- Closes the rear of a spraying robot's hull and carries its liquid tank. It is lifted off by hand, together with the drained tank, to reach the battery.
- Datum: x = 0 on the centre-line; y = 0 midway between the axles, rear positive; z = 0 at the floor.
- Hull walls: outside faces at x ±174, with M6 threads at z 190 and y -140, 40, 220. Their tops are at z 201.4, under a foam strip.
- It also rests on a cross wall at y -18 and on the hull's rear wall, both with tops at z 205.
- The front deck ends at y -171.5, top at z 208. The hull ends at y 255.
- Tank: M8 threads at x ±135 and y -140, 30, 200, on a 2 mm mat whose top is at z 210.
- Tank fittings hang through an area x ±80, from y 182 to the rear, into a drained well that keeps the wet out of the hull. Its walls have inside faces at x ±88 and y 180, and tops at z 205.
- Load 750 N, spread. Wet, with crop chemicals. 50 a year.

Since people lift this deck with the tank on it, I choose 5052 aluminium, about a third of steel's weight. It is laser-cut, bent twice and powder-coated.

The section is a channel of 3.04 mm sheet. Its top lies at z 208, level with the front deck. The skirts reach down to z 182, over the hull's screws, and shed water outside the wall. They stand 0.4 mm clear of each wall, so the deck drops on without forcing. Six 7 mm holes give the M6 screws some play.

Even if only the skirts carried it, 750 N over a span of 349 mm would bend the sheet to about 61 MPa at the centre-line, where the notch leaves 350 of its 424 mm. The cross wall and rear wall lower that further.

A notch 176 mm wide, open to the rear from y 180, lets the tank's fittings hang through. Six 10 mm holes take the tank's M8 screws from below, with room for a moulded tank's spread.

The part in OpenSCAD (millimetres):

```openscad
// Tank deck. It lifts off with the drained tank, and lays open battery, contactor and motor driver. Its six M6 screws come out first; the tank's five hose nuts and two cable plugs are undone by hand from behind.

$fn = 96;
eps = 0.01;

SIDES = [-1, 1];
SHEET = 3.04;
HULL_HALF = 174;
HULL_REAR = 255;
DECK_TOP = 208;
SKIRT_LOW = 182;
DECK_HALF = HULL_HALF + SHEET + 0.4;
DECK_SEAM = -170;  // the tank and a foam strip cover the seam
SKIRT_SCREWS = [-335, -200, -140, 40, 220];
SKIRT_SCREW_Z = 190;
WELL_HALF = 88;
WELL_Y = 180;
TANK_FEET = [for (a = SIDES, y = [-140, 30, 200]) [a * 135, y]];


// A rectangle from low to top, with its two upper corners rounded.
module arch(half, low, top, r) {
    hull() {
        translate([-half, low]) square([2 * half, eps]);
        for (s = SIDES) translate([s * (half - r), top - r]) circle(r);
    }
}


// The section of bent sheet: each inside radius is one thickness.
module bent(t) {
    difference() {
        arch(DECK_HALF, SKIRT_LOW, DECK_TOP, 2 * t);
        arch(DECK_HALF - t, SKIRT_LOW - 1, DECK_TOP - t, t);
    }
}


module deck_channel(front, rear) {
    difference() {
        translate([0, rear, 0]) rotate([90, 0, 0]) linear_extrude(rear - front) bent(SHEET);
        for (s = SIDES, y = SKIRT_SCREWS)
            if (front < y && y < rear)
                translate([s * DECK_HALF, y, SKIRT_SCREW_Z]) rotate([0, 90, 0]) cylinder(d = 7, h = 10, center = true);
    }
}


module well_notch(r = 4) {
    translate([0, HULL_REAR, DECK_TOP])
        linear_extrude(10, center = true)
            offset(r = r) square([2 * (WELL_HALF - r), 2 * (HULL_REAR - WELL_Y - r)], center = true);
}


difference() {
    deck_channel(DECK_SEAM, HULL_REAR - 0.5);
    for (foot = TANK_FEET) translate([foot[0], foot[1], DECK_TOP]) cylinder(d = 10, h = 10, center = true);
    well_notch();
}
```
